- Output gear of a robot wrist's roll axis. It also carries an angle encoder's ring.
- Datum: the rear face of the mating pinion's teeth, z forward.
- Pinion: module 1, 36 teeth, 8 mm wide, 42 mm between axes.
- Shaft: 25 mm, key 5 × 5 × 16 from z = 2 to 18. A shim and a circlip hold the gear at z = 0.
- Front bearing 6805: its inner ring begins at z = 49. The stack needs 0.05 mm of play.
- Encoder ring: 32 × 46 × 8, bonded on at z = 35 to 43.
- Torque: 10 N m rated, 15 N m peak, at about 7 rpm.
- Greased, inside a sealed box.
- 25 a year.

The centre distance fixes 48 teeth: 2 × 42 - 36. At 15 N m the tooth force is 15 / 0.024 = 625 N. On 8 mm of face that bends a tooth with about 195 MPa, which tempered 42CrMo4 carries without hardening.

A long hub replaces a separate spacer. It runs 48.95 mm forward to the bearing, so gear, encoder seat and end stop are one piece. It is 35 mm across up to z = 35, where a shoulder places the encoder ring. From there it is 31.96 mm, the ring's seat.

The last 1 mm of the hub is a nose of 28 mm, which meets only the bearing's inner ring. At the seat's full width the front face would be 31 mm across inside its chamfer, and the 6805's inner ring is just under 29 mm, so the rim would turn about 1 mm out over the standing seal and could rub on it. The keyway slits this nose, which does no harm there.

The hub stays well below the 45.5 mm root circle, so the hob runs out freely over it. The keyway is broached right through, because a broach cannot stop inside. That leaves about 1 mm of wall under the encoder ring, where no torque passes.

The model, in build123d:

```python
"""Roll gear. Its hub carries the encoder ring, and reaches to the front bearing."""

import math
from build123d import *

SPUR_BACKLASH = 0.08
RING_W = 8
END_PLAY = 0.05
KEYWAY = {8: (4, 3.3), 6: (3.5, 2.8), 5: (3, 2.3), 4: (2.5, 1.8), 2: (1.2, 1)}  # DIN 6885: depth in shaft and hub
WRIST_ENDS = (-26, 150)
ROLL_FRONT = (25, 37, 7)
ROLL_RING = (32, 46)
ROLL_MODULE = 1
ROLL_TEETH = 48
ROLL_GEAR_Z = -37
ROLL_GEAR_W = 8
LEAD_IN = 0.5
FIT = 0.04
UP = (Align.CENTER, Align.CENTER, Align.MIN)


def polar(r, degrees):
    return r * math.cos(math.radians(degrees)), r * math.sin(math.radians(degrees))


def outline(*corners, plane=Plane.XY):
    """A sketch through corners (x, y), or (x, y, radius)."""
    with BuildSketch() as sketch:
        with BuildLine():
            Polyline(*[c[:2] for c in corners], close=True)
        make_face()
        for x, y, radius in (c for c in corners if len(c) > 2):
            fillet(sketch.vertices().sort_by_distance((x, y))[0], radius)
    face = sketch.face()
    return plane * Sketch([face if face.normal_at().Z > 0 else -face])


def turned(*corners, edge=LEAD_IN):
    """The half section through corners (diameter, z). Square outside corners get a lead-in chamfer; a third number gives a corner its own."""
    points = [Vector(c[0] / 2, c[1]) for c in corners]
    hand = sum(a.cross(b).Z for a, b in zip(points, points[1:] + points[:1]))
    section = []
    for k, (corner, here) in enumerate(zip(corners, points)):
        come, go = here - points[k - 1], points[(k + 1) % len(points)] - here
        size = corner[2] if len(corner) > 2 else edge if min(come.length, go.length) >= 3 * edge else 0
        if size and here.X > 0 and come.cross(go).Z * hand > 0 and abs(come.dot(go)) < 1e-6:
            section += [here - come.normalized() * size, here + go.normalized() * size]
        else:
            section.append(here)
    return outline(*[(p.X, p.Y) for p in section], plane=Plane.XZ)


def top(z):
    return Plane.XY.offset(z)


def sink(plane, spots, *steps):
    """Cuts a hole of the section (diameter, depth), ... at each spot of the plane."""
    tool = Solid.revolve(outline((0, 0), *[(d / 2, -z) for d, z in steps], *([(0, -steps[-1][1])] if steps[-1][0] else []), plane=Plane.XZ).face(), 360, Axis.Z)
    add([tool.moved(plane.location * Pos(*spot)) for spot in spots], mode=Mode.SUBTRACT)


def hub_keyway(shaft, key, z0, z1):
    with Locations((0, 0, z0)):
        Box(shaft / 2 + KEYWAY[key[0]][1], key[0], z1 - z0, align=(Align.MIN, Align.CENTER, Align.MIN), mode=Mode.SUBTRACT)


def involute_gear(module, teeth, radius, backlash):
    """The outline of a 20 degree gear of that pitch radius, with a tooth on +X."""
    base, root, tip = radius * math.cos(math.radians(20)), radius - 1.25 * module, radius + module
    involute = lambda r: math.tan(math.acos(base / r)) - math.acos(base / r)
    half = lambda r: math.degrees(math.pi / 2 / teeth - backlash / 2 / radius + involute(radius) - involute(max(r, base)))
    foot = max(root, base)
    with BuildSketch() as gear:
        with BuildLine():
            for k in range(teeth):
                at = lambda r, side, k=k: polar(r, 360 * k / teeth + side * half(r))
                for side in (-1, 1):
                    ThreePointArc(at(foot, side), at(radius, side), at(tip, side))
                    if foot > root:
                        Line(at(root, side), at(foot, side))
                RadiusArc(at(tip, -1), at(tip, 1), -tip)
                RadiusArc(at(root, 1), at(root, -1, k + 1), -root)
        make_face()
    return gear.sketch


ROLL_BOSS = 14
ROLL_KEY = (5, 5, 16)
ROLL_BEARING_Z = -WRIST_ENDS[0] - ROLL_BOSS
ROLL_HUB, ROLL_RING_Z = ROLL_BEARING_Z - ROLL_GEAR_Z - END_PLAY, ROLL_BEARING_Z - 6 - RING_W
ROLL_NOSE = (28, 1)  # diameter and length; it meets the bearing's inner ring and clears the seal

d, (nose, long) = ROLL_FRONT[0], ROLL_NOSE
with BuildPart() as gear:
    extrude(involute_gear(ROLL_MODULE, ROLL_TEETH, ROLL_MODULE * ROLL_TEETH / 2, SPUR_BACKLASH), amount=ROLL_GEAR_W)
    Cylinder(ROLL_RING[0] / 2 + 1.5, ROLL_RING_Z - ROLL_GEAR_Z, align=UP)
    revolve(turned((0, 0), (ROLL_RING[0] - FIT, 0), (ROLL_RING[0] - FIT, ROLL_HUB - long), (nose, ROLL_HUB - long), (nose, ROLL_HUB), (0, ROLL_HUB)), Axis.Z)
    sink(top(ROLL_HUB), [(0, 0)], (d + 1, 0), (d + 0.02, 0.5), (d + 0.02, ROLL_HUB - 0.5), (d + 1, ROLL_HUB))
    hub_keyway(d, ROLL_KEY, 0, ROLL_HUB)

result = gear.part
```
